Under the gear tray of a desk-top walking robot hangs a frame that holds its supply and electronics. Datum is the body's centre at the tray's flat underside (x right, y rearward, depths downward). It takes three AAA cells side by side with 0.4 mm sheet contacts, a 7 × 2.6 × 7 mm fuse ahead of them, a 28 × 30 mm receiver centred at y = 35 with its upper face 3.6 mm deep and M2 screws at (±11, 33), and a slide switch of 12.7 × 6.6 × 6.4 mm in the tail at y = 62. A 1 mm lead runs from fuse to switch and must stay out of the cell bay. Body screws of 2.2 mm pass at (±7.8, -55) and (±11, 53.2). A door 1.6 mm thick closes the cell bay with one M2 screw at (0, -43.2) and must be held at its rear edge, near y = 11.7, against 20 N. Behind the door a belly plate 1.6 mm thick closes the frame and the switch's pocket; the receiver's two screws hold it. The head's jaw, 1.6 mm thick with its upper face 1.2 mm deep, lies under the frame's front end on the front body screws. Nothing may hang deeper than 16 mm. Yearly need: 60.

The cells set the height: 10.8 mm between tray and door, just over a cell's diameter. I print the frame in ABS on the face that meets the tray, because the contact slots and the lead's groove open there and the tray then closes them.

Walls are 1.5 mm. The contacts drop into slots 0.7 mm wide, with windows 6.8 mm wide toward the cells. The fuse has a room of its own with a floor. From it a groove 1.4 mm wide and 1.6 deep runs through the left wall past the cells, so the owner never meets a lead.

At the door's rear edge a bar 3.2 mm wide crosses the frame, with two slots for tongues on the door. It reaches 14.6 mm down, inside the 16 mm allowed. The front boss takes an M2 insert and has a recess for a washer that keeps the door's screw captive. Two pads bear on the receiver from above and hold its inserts. Cheeks round the switch leave its pocket open below for fitting.

The part in CadQuery (millimetres):

```python
"""Battery box. Frame under the gear tray with the cell bay, the board bay and the switch's pocket.

Z runs upward from the floor; the tray's underside, the brief's datum, is at z = 26.2.
"""

import math

import cadquery as cq

wall = 1.5
plate = 1.2
slip = 0.3  # between printed faces that pass each other
float_z = 0.1  # above and below the switch
lead_in = 0.4
pilot_depth = 7
clear_d = 2.5
belly_z, belly_t = 13.8, 1.6
frame_z = belly_z + belly_t
tray_z = 26.2
insert_d = 3
insert_len = 4
trunk_x, nose_x, nose_y, tail_x, tail_y = 16.2, 12, -51.6, 12.6, 62
trunk_side = [(nose_x, nose_y), (trunk_x, -44.5), (trunk_x, 50), (tail_x, tail_y)]
head_screw = (7.8, -55)
tail_screw = (11, 53.2)
head_slot, tail_slot = 0.3, 0.6  # the right front body screw has a round hole; the other three stand in slots
duct_wall = 1
pillar_front = -59
jaw_z = 23.4
jaw_t = 1.6
cell_len = 44.3
cell_pitch = 10.8
cell_z = 20.8
bay_x, bay_front, bay_rear, bay_end = 16.3, -38, 12.4, 3.2
frame_side = [(12.6, -47), (bay_x + wall, -40), (bay_x + wall, 38), (trunk_x, 41), *trunk_side[2:]]
contact_w, contact_h, contact_t, contact_slot, contact_window, button_h, coil_h = 9, 8, 0.4, 0.7, 6.8, 0.8, 4.2
contact_front = bay_front + (contact_slot + contact_t) / 2
contact_rear = contact_front + button_h + cell_len + coil_h
fuse_y = -42.6
conduit_x, conduit_w, conduit_depth, conduit_wall, conduit_r, conduit_end = -17, 1.4, 1.6, 0.9, 6, (-13.6, 42)  # takes the red lead past the cell bay
door_screw_y, door_boss_w = -43.2, 7.4
bar_y, bar_w, bar_t, tongue_w, tongue_x = 11.7, 3.2, 2, 9, 8  # two tongues of the door's full thickness lie in slots of a bar on the battery box
keeper_d = 4.4
keeper_room = 0.7
board_t = 1.2
board_z = 21.4
board_screw = (11, 33)
board_boss_w = 6
switch_w = 12.7
switch_h = 6.6
switch_len = 6.4
switch_knob = 3.8
switch_travel = 2.4
switch_pocket_w = switch_w + slip
height = tray_z - frame_z


def pair(x, y):
    return [(x, y), (-x, y)]


def level(z):
    return cq.Workplane("XY", origin=(0, 0, z))


def plan(side, inset=0):
    """An outline in plan from its right half, as a block of the frame's height."""
    points = [*side, *[(-x, y) for x, y in reversed(side)]]
    block = level(frame_z).polyline(points).close().extrude(height).edges("|Z").fillet(2.5)
    if inset:
        block = block.faces(">Z").wires().toPending().offset2D(-inset).extrude(-height, combine=False)
    return block


def post_holes(d):
    """For the body screws: round at the right front, slotted crosswise beside it and lengthwise at the rear."""
    right, left = pair(*head_screw)
    return (
        level(jaw_z)
        .pushPoints(pair(*tail_screw)).slot2D(tail_slot + d, d, 90)
        .pushPoints([right]).circle(d / 2)
        .pushPoints([left]).slot2D(head_slot + d, d)
        .extrude(tray_z - jaw_z)
    )


box = plan(frame_side).cut(plan(frame_side, wall))
box = box.union(
    level(frame_z)
    .pushPoints([(0, bay_front - wall + bay_end / 2), (0, bay_rear + wall - bay_end / 2)])
    .rect(2 * bay_x + 1, bay_end)
    .extrude(height)
)
box = box.union(level(frame_z).moveTo(0, door_screw_y).rect(door_boss_w, door_boss_w).extrude(height))

# flange under the head
box = box.union(
    level(tray_z)
    .moveTo(0, pillar_front + 13.2 / 2)
    .rect(2 * nose_x, 13.2)
    .extrude(jaw_z + jaw_t - tray_z)
    .edges("|Z")
    .fillet(1)
)
tail_lugs = (
    level(tray_z)
    .pushPoints(pair(tail_screw[0] + 1, tail_screw[1]))
    .rect(board_boss_w + 2, board_boss_w)
    .extrude(jaw_z - tray_z)
    .edges("|Z")
    .fillet(2)
)
box = box.union(tail_lugs.intersect(plan(frame_side, wall / 2)))

# cheeks round the switch; the belly plate closes the pocket
cheek_len = switch_len + slip + plate
cheeks = (
    level(frame_z)
    .moveTo(0, tail_y - wall - cheek_len / 2)
    .rect(switch_pocket_w + 2 * plate, cheek_len)
    .extrude(height)
    .cut(level(frame_z).moveTo(0, tail_y - wall - switch_len).rect(switch_pocket_w - 1.8, 2 * switch_len).extrude(height))
)
box = box.union(cheeks)
switch_y = tail_y - wall - (switch_len + slip) / 2
box = (
    box
    .cut(level(frame_z).moveTo(0, switch_y).rect(switch_pocket_w, switch_len + slip).extrude(switch_h + 2 * float_z))
    .cut(level(frame_z).moveTo(0, tail_y - wall).rect(switch_knob + switch_travel + 2 * slip, 2 * wall).extrude(switch_h - 1))
    .cut(
        level(frame_z)
        .moveTo(0, switch_y)
        .rect(switch_pocket_w + 2 * lead_in, switch_len + slip + 2 * lead_in)
        .extrude(lead_in, taper=45)
    )
)

box = box.union(
    level(tray_z)
    .pushPoints(pair(board_screw[0] + 1.6, board_screw[1]))
    .rect(board_boss_w + 3.2, board_boss_w)
    .extrude(board_z + board_t - tray_z)
    .edges("|Z")
    .fillet(2)
)

# floor of the fuse's room
floor_w = frame_side[1][0]
box = box.union(
    level(frame_z)
    .moveTo(floor_w / 2, bay_front - wall - door_boss_w / 2)
    .rect(floor_w, door_boss_w)
    .extrude(duct_wall)
    .intersect(plan(frame_side))
)

bend_y = board_screw[1] + board_boss_w / 2
bend = math.atan2(conduit_end[0] - conduit_x, conduit_end[1] - bend_y)
bend_len = conduit_r * math.tan(bend / 2)
conduit = (
    level(tray_z)
    .moveTo(door_boss_w / 2, fuse_y)
    .lineTo(conduit_x + conduit_r, fuse_y)
    .tangentArcPoint((conduit_x, fuse_y + conduit_r), relative=False)
    .lineTo(conduit_x, bend_y - bend_len)
    .tangentArcPoint((conduit_x + bend_len * math.sin(bend), bend_y + bend_len * math.cos(bend)), relative=False)
    .lineTo(*conduit_end)
    .wire()
    .val()
)
conduit_start = (door_boss_w / 2, fuse_y, tray_z)
conduit_h = conduit_depth + conduit_wall
box = box.union(
    cq.Workplane("YZ", origin=conduit_start)
    .moveTo(0, -conduit_h / 2)
    .rect(conduit_w + 2 * conduit_wall, conduit_h)
    .sweep(conduit)
    .cut(level(tray_z).moveTo(0, conduit_end[1] - wall + 5).rect(60, 10).extrude(5, both=True))  # open at both ends
)
# its groove, which the gear tray closes
half = conduit_w / 2
box = box.cut(
    cq.Workplane("YZ", origin=conduit_start)
    .polyline([(half, 0), (half, half - conduit_depth), (0, -conduit_depth), (-half, half - conduit_depth), (-half, 0)])
    .close()
    .sweep(conduit)
)

# bar for the door's tongues
rear, foot = bar_y + bar_w, belly_z - slip / 2 - bar_t
box = box.union(
    cq.Workplane("YZ")
    .polyline([(bar_y, frame_z), (bar_y, foot + lead_in), (bar_y + lead_in, foot), (rear - lead_in, foot), (rear, foot + lead_in), (rear, frame_z),
               (bay_rear + wall, frame_z + rear - bay_rear - wall), (bay_rear + wall, frame_z)])
    .close()
    .extrude(bay_x + wall, both=True)
)
box = box.cut(
    level(frame_z).pushPoints(pair(tongue_x, bar_y)).rect(tongue_w + 2 * slip, 2 * bar_w).extrude(-belly_t - slip / 2)
)

slot_depth = tray_z - cell_z + contact_h / 2 + 0.2
for way, y in ((1, contact_front), (-1, contact_rear)):  # slots for the contacts, open toward the cells
    slot_y = y - way * contact_t / 2
    window_y = y + way * (1.5 - (contact_slot + contact_t) / 2)
    box = (
        box
        .cut(
            level(tray_z)
            .moveTo(-way * cell_pitch / 2, slot_y).rect(cell_pitch + contact_w + slip, contact_slot)
            .moveTo(way * cell_pitch, slot_y).rect(contact_w + slip, contact_slot)
            .extrude(-slot_depth)
        )
        .cut(
            level(tray_z)
            .pushPoints([(i * cell_pitch, window_y) for i in (-1, 0, 1)])
            .rect(contact_window, 3)
            .extrude(-height)
        )
        # solder lugs
        .cut(level(tray_z).moveTo(way * cell_pitch, y - way).rect(cell_pitch - contact_window, 2 * bay_end).extrude(-1.6))
    )

box = (
    box
    .cut(post_holes(clear_d))
    .cut(level(tray_z).pushPoints(pair(*board_screw)).circle(insert_d / 2).extrude(-pilot_depth))
    .cut(level(frame_z).moveTo(0, door_screw_y).circle(keeper_d / 2 + slip).extrude(keeper_room))
    .cut(level(frame_z).moveTo(0, door_screw_y).circle(insert_d / 2).extrude(keeper_room + insert_len + 1.5))
)

result = box
```
